The side wall of a ride's cabin is a frame covered with thin sheet on both faces, and this is its shortest full upright. It stands on a sill 80 mm wide, whose top is 485 mm above the hall floor, and carries a level capping strip of the same width with its underside at 1,640 mm. The sheets lie against it on both sides, 80 mm apart. Someone leaning on the wall may push its top sideways with 1 kN. Two cabins make a theater; the builder needs 24 of these posts a year, painted for indoor use.

The distance between the sheets fixes one dimension: the post must be 80 mm deep across the wall. Along the wall 40 mm is enough to weld a sheet to, so stock box tube of 80 x 40 x 3 mm fits, with its strong direction against the push.

One kilonewton at the top gives 1,000 x 1,155 N mm at the foot. With a section modulus of about 13,000 mm³ that is 89 MPa, without counting any help from the sheets. S235 is therefore enough.

The length is 1,155 mm, from sill to strip. Both meet the post level, so both ends are sawn square. There are no holes; sill, strip and sheets are all welded on.

CAD program (CadQuery, mm):

```python
"""Wall post A, drawn lying down about its own middle: X runs up the post, Y across the wall, Z along it."""

import cadquery as cq

WALL_POST = (80, 40, 3)
DECK_TOP = 485
WALL_TOPS = [1380, 1645, 1930, 2215, 2500]
WALL_BAND = 5
WALL_POST_LENGTHS = [top - WALL_BAND - DECK_TOP for top in WALL_TOPS[1:]]
k = 0
section = WALL_POST
length = WALL_POST_LENGTHS[k]

width, high, wall = section
bore = (
    cq.Workplane("XY")
    .box(length, width - 2 * wall, high - 2 * wall)
    .edges("|X")
    .fillet(wall)
)
tube = (
    cq.Workplane("XY")
    .box(length, width, high)
    .edges("|X")
    .fillet(2 * wall)
    .cut(bore)
)

result = tube
```
